This ring insulates the rear end of a 12-tooth stator and carries the coils' terminals. z = 0 is the stack's rear face.

- Stack: bore 44 mm, teeth 5.2 mm wide at every 30 degrees from 0, slots out to R33.7. Three 1.5 mm holes at R35, at 0, 120 and 240 degrees. Six pegs, 1.5 mm across and 0.25 high, at R35, from 30 degrees on.
- Housing bore: 72 mm.
- Coil heads: up to z = 6.7 and out to R33.4.
- Circuit ring: 71 mm across, 1.6 thick, lying at z = 7. It is soldered to twelve barbed pins, 1 x 7.5 mm, at R22 on the teeth.
- Rotor: 43 mm across up to z = 0, then 39 mm up to z = 1.5. It enters from the front.

Expect 130 °C and soldering heat. 10,000 a year.

Thin walls, pegs and twelve pin seats in one insulating piece call for injection moulding. PBT with 30% glass stands the heat.

A 2.5 mm plate covers teeth and yoke. Round its rim a fence about 1.2 mm thick rises to 7 mm; it holds the coil heads in and carries the circuit ring 0.3 mm above them. Three 1.2 mm pegs enter the stack's holes, and shallow pockets clear the stack's own pegs.

The pins stand in pillars of 3.6 x 4.6 mm, in holes 3.3 mm deep, and come 0.8 mm through the circuit ring for soldering. The pillars reach in to R20.2, inside the rotor's radius of 21.5 mm. This works because the rotor comes from the front and ends at z = 0: the pillars start at z = 1, and clear the 39 mm ring by 0.7 mm.

A flat on the rim keeps the gate's stub off the housing.

The model, in FreeCAD:

```python
"""Terminal insulator."""

import math
import FreeCAD as App
import Part
from FreeCAD import Vector

DRAFT = 1
SLOTS = 12
INTERLOCK_H = 0.25
TOOTH_W = 5.2
SLOT_FLOOR = 33.7
SLOT_R = 0.5
HALF_PITCH = 180 / SLOTS
YOKE_R, YOKE_HOLE, PEG_D, PEG_L = 35, 1.5, 1.2, 2.5  # interlocks, and holes for the insulators' pegs, lie behind the teeth
CAP_D, CAP_BORE, CAP_T, FENCE_H, FENCE_T = 71.4, 44.8, 2.5, 7, 1.2
GATE_FLAT = 35.3  # on the terminal insulator, a flat keeps the gate's stub clear of the housing
TERMINAL, TERMINAL_R, TERMINAL_AT = (1, 7.5), 22, 1.9  # a pin on each tooth takes the coil's end, and carries the connection board
PILLAR, PILLAR_Z = (3.6, 4.6), (1, 5.2)  # its pillar: depth and width, foot and top


def polar(radius, angle):
    return radius * math.cos(math.radians(angle)), radius * math.sin(math.radians(angle))


def spaced(radius, count, start=0):
    return [polar(radius, start + 360 * k / count) for k in range(count)]


def tan(angle):
    return math.tan(math.radians(angle))


def outline(points):
    """A closed wire through points (x, y, z)."""
    return Part.makePolygon([Vector(*p) for p in points + points[:1]])


def around(shape, count, start=0):
    """Copies of a shape, turned about the Z axis."""
    return [shape.rotated(Vector(0, 0, 0), Vector(0, 0, 1), start + 360 * k / count) for k in range(count)]


def slot_side(x, between=TOOTH_W):
    """Half the width, at x, of a slot that lies along x, between teeth with parallel sides."""
    return x * tan(HALF_PITCH) - between / 2 / math.cos(math.radians(HALF_PITCH))


PEG_SPOTS, STATOR_INTERLOCKS = spaced(YOKE_R, 3), spaced(YOKE_R, 6, 30)
COIL_ANGLES = [90 + 360 * k / SLOTS for k in range(SLOTS)]  # two neighbours are wound from one wire, the second the other way round
TERMINAL_SPOTS = [polar(TERMINAL_R, angle) for angle in COIL_ANGLES]


def stator_cap():
    """A plate over teeth and yoke, a fence round the coil heads, and pegs."""
    start = CAP_BORE / 2 - 1
    slot = Part.Face(outline([
        (start, -slot_side(start), 0),
        (SLOT_FLOOR, -slot_side(SLOT_FLOOR), 0),
        (SLOT_FLOOR, slot_side(SLOT_FLOOR), 0),
        (start, slot_side(start), 0),
    ])).extrude(Vector(0, 0, CAP_T))
    corners = [e for e in slot.Edges if e.BoundBox.ZLength > CAP_T / 2 and e.CenterOfMass.x > SLOT_FLOOR - 0.01]
    slot = slot.makeFillet(SLOT_R, corners)

    plate = Part.makeCylinder(CAP_D / 2, CAP_T).cut(Part.makeCylinder(CAP_BORE / 2, CAP_T))
    plate = plate.cut(around(slot, SLOTS, HALF_PITCH))

    outer = CAP_D - 0.2
    inner = outer - 2 * FENCE_T
    foot = Vector(0, 0, CAP_T)
    fence = Part.makeCone(outer / 2, outer / 2 - 0.1, FENCE_H - CAP_T, foot)
    fence = fence.cut(Part.makeCone(inner / 2, inner / 2 + 0.1, FENCE_H - CAP_T, foot))

    pegs = [Part.makeCylinder(PEG_D / 2, PEG_L, Vector(x, y, -PEG_L)) for x, y in PEG_SPOTS]
    return plate.multiFuse([fence] + pegs).removeSplitter()


def pillar_section(z, inset=0):
    depth, width = PILLAR[0] / 2 - inset, PILLAR[1] / 2 - inset
    return outline([
        (TERMINAL_R - depth, -width, z),
        (TERMINAL_R + depth, -width, z),
        (TERMINAL_R + depth, width, z),
        (TERMINAL_R - depth, width, z),
    ])


pillar_h = PILLAR_Z[1] - PILLAR_Z[0]
pillar = Part.makeLoft([pillar_section(PILLAR_Z[0]), pillar_section(PILLAR_Z[1], pillar_h * tan(DRAFT))], True, True)
insulator = stator_cap().multiFuse(around(pillar, SLOTS)).removeSplitter()

# the pin's barbs bite into this wall
holes = [Part.makeCylinder(TERMINAL[0] / 2, PILLAR_Z[1] - TERMINAL_AT, Vector(x, y, TERMINAL_AT)) for x, y in TERMINAL_SPOTS]
insulator = insulator.cut(holes)

# room for the last lamination's pegs
side = YOKE_HOLE + 0.6
room = Part.makeBox(side, side, INTERLOCK_H + 0.15, Vector(YOKE_R - side / 2, -side / 2, 0))
insulator = insulator.cut(around(room, len(STATOR_INTERLOCKS), 30))

gate = Part.Face(outline([
    (-GATE_FLAT, -CAP_D / 2, 0),
    (-GATE_FLAT, -CAP_D / 2, PILLAR_Z[0]),
    (0.1 - GATE_FLAT, -CAP_D / 2, FENCE_H),
    (-CAP_D, -CAP_D / 2, FENCE_H),
    (-CAP_D, -CAP_D / 2, 0),
])).extrude(Vector(0, CAP_D, 0))
insulator = insulator.cut(gate).removeSplitter()

result = insulator
Part.show(result)
```
